An artist sets the stroke of a vibrating tool by turning this piece with bare fingers. It runs through an M3 x 0.5 hole across a round post 6.5 mm in diameter. Its tip touches a leaf spring, which leaves it and comes back about 100 times a second, breaking up to 1.2 A with some sparking. The spring presses on it with up to 3 N.

From the post's axis, the tip must be able to stand anywhere from 8 to 10.2 mm out. On the other side there is free space for the fingers. A plastic ball inside the post presses on the thread to hold the setting, so the thread must run right through the post over the whole range. Make 300 a year.

The tip sparks, so I want a metal that works bare; a plating would burn off there. Leaded nickel silver conducts, resists tarnish and turns well.

The shank is M3, 16 mm long. With the tip 10.2 mm out, the head's underside is still 2.5 mm clear of the post, so the head never stops the adjustment. The thread starts 1 mm below the head and runs to the tip, so the ball always bears on thread. A 0.4 mm chamfer starts the screw and leaves a flat 2.2 mm across to meet the spring.

The head is 6 mm across and 3 mm long, with 0.3 mm chamfers, for finger and thumb. On a smooth head, damp fingers can slip against the ball's drag, so it has a light straight knurl of 0.5 mm pitch, 6 mm across the crests. Its 38 grooves are 0.2 mm deep and run out in the chamfers. The whole piece is turned from bar, and knurled on the same lathe.

The model, in CadQuery:

```python
"""Contact screw. The origin is on its axis at the head's underside, not at the post; the tip is at z = -16."""

import cadquery as cq

SMALL_M = 3
LEAD_IN = {2.5: 0.3, 3: 0.4, 4: 0.5, 5: 0.5, 6: 0.35, 7: 0.6}
EDGE = 0.3
CONTACT_L = 16
CONTACT_HEAD_D = 6
CONTACT_HEAD_L = 3
KNURL_GROOVES, KNURL_DEPTH = 38, 0.2  # straight, 0.5 pitch; shallower than the chamfers, where the grooves run out

length = CONTACT_L
head_d = CONTACT_HEAD_D
head_l = CONTACT_HEAD_L

head = cq.Workplane("XY").circle(head_d / 2).extrude(head_l).edges("%CIRCLE").chamfer(EDGE)
# Square bars, each with one corner toward the axis, cut the knurl's 90 degree grooves
grooves = (
    cq.Workplane("XY")
    .polarArray(head_d / 2, 0, 360, KNURL_GROOVES)
    .polygon(4, 2 * KNURL_DEPTH)
    .extrude(head_l)
)
shank = (
    cq.Workplane("XY")
    .circle(SMALL_M / 2)
    .extrude(-length)
    .faces("<Z")
    .edges()
    .chamfer(LEAD_IN[SMALL_M])
)

result = head.cut(grooves).union(shank)
```
